This screen closes the rear of a pool robot's raised top, round the jet outlet. Datum: robot centre, floor at z 0, y rearward, mm.

The top cover's rear edge runs through (0, 120), (±31, 116), (±62, 104), (±90, 89), (±114, 81) at z 121 and leans in 3 degrees. Below, the shell has a groove 1.15 deep, from 0.4 to 2.8 inside that edge.

The outlet flap is 60 wide, from z 124 to 153.5, with a notch 19.4 wide and 7.2 deep in its top. Across the notch runs its 2.8 hinge bar, at y 114.7, z 150.7. It swings outward. Two ribs of the pump casing stand 1.7 in front of the bar's axis.

The casing's baffle has slots 1.9 wide at x ±40, open above z 137.7. At that height it is 2.1 thick, from 10.35 to 12.45 inside the edge's line at z 121, and each face has 0.7 degrees of draft, so it thickens downward. Water, but no leaves, must enter at x 64 to 98 on both sides. Sun, chlorine. 50,000 a year.

The fascia is trapped between cover and shell, so it needs no screws, only something to keep it upright until the cover is on. Two hooks, about 1.5 mm thick at the baffle, drop into its slots and do that.

It is a 2 mm wall in UV-stabilised ABS that follows the cover's edge and sits 1 mm deep in the shell's groove. The opening leaves 0.4 mm beside the flap, 1 mm below and 1.4 mm above. A tongue hangs into the flap's notch and carries two jaws, 3.1 mm apart and open towards the inside. The flap's bar is pushed in from there, and the casing's ribs then keep it in.

The louvres are slots of 2.3 mm at 45 degrees with slats of about 2.2 mm between them, too narrow for leaves.

Opening, louvres and jaws all run along y, so the injection mould opens that way. Only the hooks' gaps for the baffle are undercut. They are 5 mm deep and widen downward, so a lifter under each hook forms its gap and moves down by 6 mm to free it. The gate is on the top edge, under the cover.

The model, in FreeCAD:

```python
"""Rear fascia."""

import FreeCAD as App
import Part
from FreeCAD import Vector
from math import asin, cos, degrees, radians, sin, tan

RADIUS = 162  # half the length
PLAN = [(0, -RADIUS), (82, -142), (140, -81), (157.5, 0), (140, 81), (82, 142), (0, RADIUS)]
SEAM = 65
DECK = 121
COVER_WALL = 3
DOME = [(0, SEAM, 1, 0), (1, 101, 1, 0.45), (20, DECK, 0.6, 1), (70, DECK, 0, 1)]  # poles: how far inside the plan, height, and the share of a wall in each
CROWN = [(-110, 165.5, 0, 700, 126.5, 16), (-60, 167, 3.5, 630, 128, 18), (-20, 168, 6.5, 570, 128, 20),
         (25, 168.5, 8.5, 500, 127.5, 21), (80, 166.5, 7.5, 295, 115, 21), (130, 162.5, 1, 150, 104, 17)]  # y, height, swell of the middle, crown radius, half width, shoulder radius
WING_LEAN = 3
FASCIA_LEAN = 3
END = [(0, 120), (31, 116), (62, 104), (90, 89), (114, 81), (138, 77)]  # plan of the rear edge
FASCIA_OUT, FASCIA_IN, FASCIA_SINK = 0.6, 2.6, 1
FASCIA_TOP = 160  # a flat for the gate, under the cover
LOUVRES = [(64, 122), (98, 121), (98, 135), (64, 144)]  # x, z
LOUVRE_PITCH, LOUVRE_SLOT = 6.4, 2.3
BAFFLE_IN = 10
BAFFLE_WALL = 2.5
CLIP_X, CLIP_Z, CLIP_THICK = 40, 138, 1.4  # two hooks of each fascia hang over its baffle
FLAP_HALF = 30
FLAP_LOW = 124
FLAP_TOP = 153.5
NOTCH_HALF = 9.7
NOTCH_DEEP = 7.2
FLAP_BAR = 2.8
FLAP_BAR_IN = 5.3
FLAP_Y, FLAP_Z = END[0][1] - FLAP_BAR_IN, FLAP_TOP - FLAP_BAR


def slope(angle):
    return tan(radians(angle))


def polar(radius, angle):
    return Vector(radius * cos(radians(angle)), 0, radius * sin(radians(angle)))


def rib(x, z, y0, y1, draft=0.6):
    """A rib or pocket that spans x and z at y0 and narrows toward y1 by its draft."""
    lean = abs(y1 - y0) * slope(draft)
    a, b = (0, lean) if y1 > y0 else (lean, 0)
    return Part.makeWedge(x[0] + a, min(y0, y1), z[0] + a, z[0] + b, x[0] + b,
                          x[1] - a, max(y0, y1), z[1] - a, z[1] - b, x[1] - b)


def span(middle, half):
    return middle - half, middle + half


def curve(half, inset, z):
    """A symmetric spline through half its points, moved inward by inset, span by span. It closes if it ends on the centre line."""
    closed = half[-1][0] == 0
    points = [Vector(-x, y, 0) for x, y in half[-1 - closed:0:-1]] + [Vector(x, y, 0) for x, y in half]
    count = len(points)
    laps = points * (3 if closed else 1)  # of a closed curve, the middle lap is taken
    run = [0.0]
    for a, b in zip(laps, laps[1:]):
        run.append(run[-1] + (b - a).Length)
    line = Part.BSplineCurve()
    line.interpolate(Points=laps, Parameters=run)
    edge = line.toShape()
    inward = inset if half[0][1] < half[-1][1] else -inset
    moved = [p + Vector(0, 0, 1).cross(edge.tangentAt(t)) * inward + Vector(0, 0, z)
             for p, t in zip(points, run[closed * count:])]
    line = Part.BSplineCurve()
    line.interpolate(Points=moved * (3 if closed else 1), Parameters=run)
    return line.toBezier()[closed * count:2 * count]


def loop(one, other):
    """Closes two curves that run side by side with straight lines."""
    return Part.Wire([*(s.toShape() for s in one),
                      Part.makeLine(one[-1].getPoles()[-1], other[-1].getPoles()[-1]),
                      *(s.toShape() for s in other[::-1]),
                      Part.makeLine(other[0].getPoles()[0], one[0].getPoles()[0])])


def dome(wall=0):
    """The hull's profile, so far inside its skin, carried round the plan."""
    rings = [curve(PLAN, inset + wall * inward, z - wall * down) for inset, z, inward, down in DOME]
    faces = []
    for spans in zip(*rings):
        surface = Part.BezierSurface()
        surface.increase(3, 3)
        for i, s in enumerate(spans, 1):
            for j, pole in enumerate(s.getPoles(), 1):
                surface.setPole(i, j, pole)
        faces.append(surface.toShape())
    for ring in (rings[0], rings[-1]):
        faces.append(Part.Face(Part.Wire([s.toShape() for s in ring])))
    shell = Part.Shell(faces)
    shell.sewShape()
    return Part.Solid(shell)


def crown(wall=0):
    """The raised top, so far inside its skin: a crown that swells in the middle, two shoulders and two leaning sides."""
    sections = []
    for y, top, swell, radius, half, shoulder in CROWN:
        turn = degrees(asin((half - shoulder - 1.3) / (radius - shoulder)))
        middle = Vector(0, y, top - swell - radius)
        points = [middle + polar(radius - wall, 90 - turn * k / 6) + Vector(0, 0, swell * cos(radians(15 * k)) ** 3)
                  for k in range(-6, 7)]
        centre = middle + polar(radius - shoulder, 90 - turn)
        a, b, c = (centre + polar(shoulder - wall, angle) for angle in (90 - turn, (90 - turn + WING_LEAN) / 2, WING_LEAN))
        low = 95 - wall
        foot = Vector(c.x + (c.z - low) * slope(WING_LEAN), y, low)
        right, left = ([Vector(side * p.x, y, p.z) for p in (a, b, c, foot)] for side in (1, -1))
        pull = (radius - wall) * radians(turn) / 6
        arch = Part.BSplineCurve()
        arch.interpolate(Points=points, Parameters=[float(k) for k in range(13)],
                         InitialTangent=polar(pull, turn), FinalTangent=polar(pull, -turn))
        sections.append(Part.Wire([arch.toShape(),
                                   Part.Arc(right[0], right[1], right[2]).toShape(),
                                   Part.makeLine(right[2], right[3]),
                                   Part.makeLine(right[3], left[3]),
                                   Part.makeLine(left[3], left[2]),
                                   Part.Arc(left[2], left[1], left[0]).toShape()]))
    return Part.makeLoft(sections, True, False, False, 8)


def fence(*insets):
    """The leaning body between two plan curves of the raised top, each given as its inset."""
    return Part.makeLoft([loop(*(curve(END, inset + (z - DECK) * slope(FASCIA_LEAN), z) for inset in insets))
                          for z in (102, 172)], True, True)


def flap_opening(side, low, top, notch_side, notch_low):
    """A flap's outline from the front, with these gaps round it, as a cutter."""
    z0, z1 = FLAP_LOW - low, FLAP_TOP + top
    opening = Part.makeBox(2 * (FLAP_HALF + side), 140, z1 - z0, Vector(-FLAP_HALF - side, 0, z0))
    opening = opening.makeFillet(4 + side, [e for e in opening.Edges
                                            if abs(e.CenterOfMass.y - 70) < 1 and e.CenterOfMass.z > z1 - 0.1])
    opening = opening.makeFillet(1.5 + side, [e for e in opening.Edges
                                              if abs(e.CenterOfMass.y - 70) < 1 and e.CenterOfMass.z < z0 + 0.1])
    half = NOTCH_HALF - notch_side
    return opening.cut(Part.makeBox(2 * half, 160, 20, Vector(-half, -10, FLAP_TOP - NOTCH_DEEP + notch_low)))


def clip_notch():
    """Where a fascia's hooks straddle the baffle; it widens downward."""
    sides = [(CLIP_Z - 60, 2.4), (CLIP_Z, 0)]
    return Part.makeLoft([loop(*(curve(END, inset, z) for inset in (BAFFLE_IN + 0.3 - wider, BAFFLE_IN + BAFFLE_WALL + wider)))
                          for z, wider in sides], True, True)


def louvre_slots():
    corners = [Vector(x, 0, z) for x, z in LOUVRES]
    window = Part.Face(Part.makePolygon(corners + corners[:1]))
    slots = []
    for k in range(-3, 7):
        x, z = 45, LOUVRE_SLOT / 2
        slot = Part.Face(Part.makePolygon([Vector(-x, 0, -z), Vector(x, 0, -z), Vector(x, 0, z), Vector(-x, 0, z), Vector(-x, 0, -z)]))
        slot.rotate(Vector(0, 0, 0), Vector(0, -1, 0), 45)
        slot.translate(Vector(LOUVRES[0][0] + k * LOUVRE_PITCH, 0, LOUVRES[0][1] + 2))
        for face in slot.common(window).Faces:
            if face.Area > 3:
                cutter = face.extrude(Vector(0, 140, 0))
                slots += [cutter, cutter.mirror(Vector(0, 0, 0), Vector(1, 0, 0))]
    return slots


def make_rear_fascia():
    # keep it upright until the cover is on
    nose = END[1][1]
    hooks = [rib(span(x, CLIP_THICK / 2 + 0.15), span(CLIP_Z, 5), nose, nose - 32, 0.5) for x in (-CLIP_X, CLIP_X)]
    reach, notch = fence(FASCIA_IN - 1, BAFFLE_IN + BAFFLE_WALL + 2.2), clip_notch()
    hooks = [hook.common(reach).cut(notch) for hook in hooks]

    wall = fence(FASCIA_OUT, FASCIA_IN)
    wall = wall.common(crown(COVER_WALL + 0.3))
    wall = wall.cut(dome(FASCIA_SINK))
    wall = wall.common(Part.makeBox(400, 400, FASCIA_TOP, Vector(-200, -200, 0)))
    for slot in louvre_slots():
        wall = wall.cut(slot)
    wall = wall.cut(flap_opening(0.4, 1, 1.4, 0.4, 1.6))

    # jaws round the flap's bar
    wall = wall.fuse(rib(span(0, NOTCH_HALF - 0.6), span(FLAP_Z, FLAP_BAR / 2 + 1.5), FLAP_Y + 2.1, FLAP_Y - FLAP_BAR / 2 - 0.1))
    wall = wall.cut(rib(span(0, NOTCH_HALF + 0.2), span(FLAP_Z, FLAP_BAR / 2 + 0.15), FLAP_Y - 2, FLAP_Y + FLAP_BAR / 2 + 0.1))
    return wall.multiFuse(hooks).removeSplitter()


result = make_rear_fascia()
Part.show(result)
```
